A floor-standing electrical cabinet needs its left wall, which also carries a door. The datum is the floor, the cabinet's centre plane and the outer face of its back.

- Outer face: 700 mm left of centre. Front plane: 580 mm ahead.
- The back is a 2 mm sheet. The plinth ends at 100 mm height, and the top begins at 1,820 mm.
- Door: 20 kg, 670 mm wide, lying against the front plane. Its edge is 27 mm in from the outer face.
- Two weld-on hinges, 14 mm wide, centred 18 mm in from the outer face, at heights of 190 and 1,730 mm.
- A hose enters at 180 mm height, 480 mm ahead, through a grommet for a 40 mm hole.
- 30 a year.

One bent sheet can be both the wall and the door's frame. The side is 2 mm S235, laser cut with its 40 mm hose hole, and bent once at the front.

It is 1,720 mm high, filling the space between plinth and top. From front to back it measures 578 mm, so it butts on the inner face of the back and can be welded there.

The front edge turns inward by 45 mm. The hinges need the strip from 11 to 25 mm, and the door then laps the remaining 18 mm and hides the opening's edge. The fold also stiffens the wall just where the door hangs. With the hinges 1,540 mm apart, a 20 kg door pulls each with only about 44 N sideways, so no backing plates are needed.

CAD program (CadQuery, mm):

```python
"""Left cabinet side."""

import cadquery as cq

SHEET = 2
HOSE_HOLE = 40
CABINET, PLINTH, CABINET_TOP = (1400, 580, 1750), 100, 30

HOSE_AT = (-CABINET[0] / 2, -480, PLINTH + 80)
CABINET_WALL_Z = (PLINTH, PLINTH + CABINET[2] - CABINET_TOP)

x = -CABINET[0] / 2
y = -CABINET[1]

# Bent sheet, with an inside bend radius of one sheet thickness
wall = (
    cq.Workplane("XY", origin=(0, 0, CABINET_WALL_Z[0]))
    .moveTo(x, -SHEET)
    .lineTo(x, y + 2 * SHEET)
    .tangentArcPoint((x + 2 * SHEET, y), relative=False)
    .lineTo(x + 45, y)
    .lineTo(x + 45, y + SHEET)
    .lineTo(x + 2 * SHEET, y + SHEET)
    .tangentArcPoint((x + SHEET, y + 2 * SHEET), relative=False)
    .lineTo(x + SHEET, -SHEET)
    .close()
    .extrude(CABINET_WALL_Z[1] - CABINET_WALL_Z[0])
)

hose_hole = cq.Workplane("YZ", origin=HOSE_AT).circle(HOSE_HOLE / 2).extrude(3)

result = wall.cut(hose_hole)
```
